Spilled liquid runs through the ring-shaped slot between a robot's round lifting deck and its fixed cover. Catch it over the front electronics and let it out at the sides.

Radii are from the lift axis, heights from the floor with the deck down.
- The slot drips at radius 387 to 391.
- Carrier: frame arms with tips at radius 382.4 and tops at 213. They have M4 threads at height 199.5, at 1.5 and 72 degrees each side of straight ahead.
- A skirt, inside radius 384 and lower edge at 193, is held by the same screws.
- It all rises 60 with the deck. Outside radius 391, stay below 198 to clear the cover.
- Cover at least 75 degrees each side, and drain beyond that.
- One per robot, 2,000 a year.

One constant section all the way round points to an extrusion: 6063-T6, rolled to the radius and drilled. At 156 degrees it is a little over a metre long, and its open ends, 78 degrees from the front, are the drains.

Between the arm tips and the skirt there is 1.6, so the web that passes through is 1.5 thick, and I keep that all over. At the top it hooks inward over the arms at 213, so it hangs in place while the skirt goes on. Below the skirt it turns out into a channel whose inside reaches radius 395.5, 4.5 past the farthest drip. The lip is 7 high and ends at 195, which stays clear of the cover when everything is up.

It needs no screws of its own. Four 5.5 holes let the skirt's M4 screws through with room for the error of rolling.

CAD program (FreeCAD, mm):

```python
"""Gutter. Its open ends drain at the robot's sides"""

from math import cos, radians, sin

import FreeCAD as App
import Part
from FreeCAD import Vector


def polar(r, angle):
    return r * cos(radians(angle)), r * sin(radians(angle))


SKIRT_R = 384
SKIRT_SCREW_Z = 199.5
GUTTER_R, GUTTER_Z, GUTTER_T, GUTTER_SPAN = (377, 397), (188, 195), 1.5, 156  # leads what drips through the slot round the plate past the electronics
FRAME_TOP = 213
FRAME_ARMS = [72 * k - 90 for k in range(5)]  # the first points straight ahead, toward -y
CLEARANCE = {3: 3.4, 4: 4.5, 5: 5.5, 6: 6.6, 8: 9, 10: 11}


def cross_hole(d, at, along, depth):
    return Part.makeCylinder(d / 2, depth, at, along)


def radial(r, angle, z):
    """A point so many degrees to the left of straight ahead, and the way from there to the lift axis."""
    return Vector(*polar(r, angle - 90), z), Vector(*polar(1, angle + 90), 0)


SKIRT_ANGLES = [FRAME_ARMS[0] + 1.5, *FRAME_ARMS[1:], FRAME_ARMS[0] + 358.5]


def under_gutter(angle):
    return cos(radians(angle - FRAME_ARMS[0])) > cos(radians(GUTTER_SPAN / 2))


GUTTER_HOLES = [radial(SKIRT_R, angle + 90, SKIRT_SCREW_Z) for angle in filter(under_gutter, SKIRT_ANGLES)]


def gutter_section():
    """It hooks over the frame's arms, backs the skirt, and reaches out under it past the edge of the shell."""
    (hook, lip), (floor, brim), t = GUTTER_R, GUTTER_Z, GUTTER_T
    return [(hook, FRAME_TOP), (SKIRT_R - t, FRAME_TOP), (SKIRT_R - t, floor), (lip, floor), (lip, brim), (lip - t, brim), (lip - t, floor + t),
            (SKIRT_R, floor + t), (SKIRT_R, FRAME_TOP + t), (hook, FRAME_TOP + t)]


points = [Vector(x, 0, z) for x, z in gutter_section()]
section = Part.Face(Part.makePolygon([*points, points[0]]))
section.rotate(Vector(0, 0, 0), Vector(0, 0, 1), FRAME_ARMS[0] - GUTTER_SPAN / 2)
gutter = section.revolve(Vector(0, 0, 0), Vector(0, 0, 1), GUTTER_SPAN)
for at, way in GUTTER_HOLES:
    gutter = gutter.cut(cross_hole(CLEARANCE[5], at - way, way, 4))

result = gutter
Part.show(result)
```
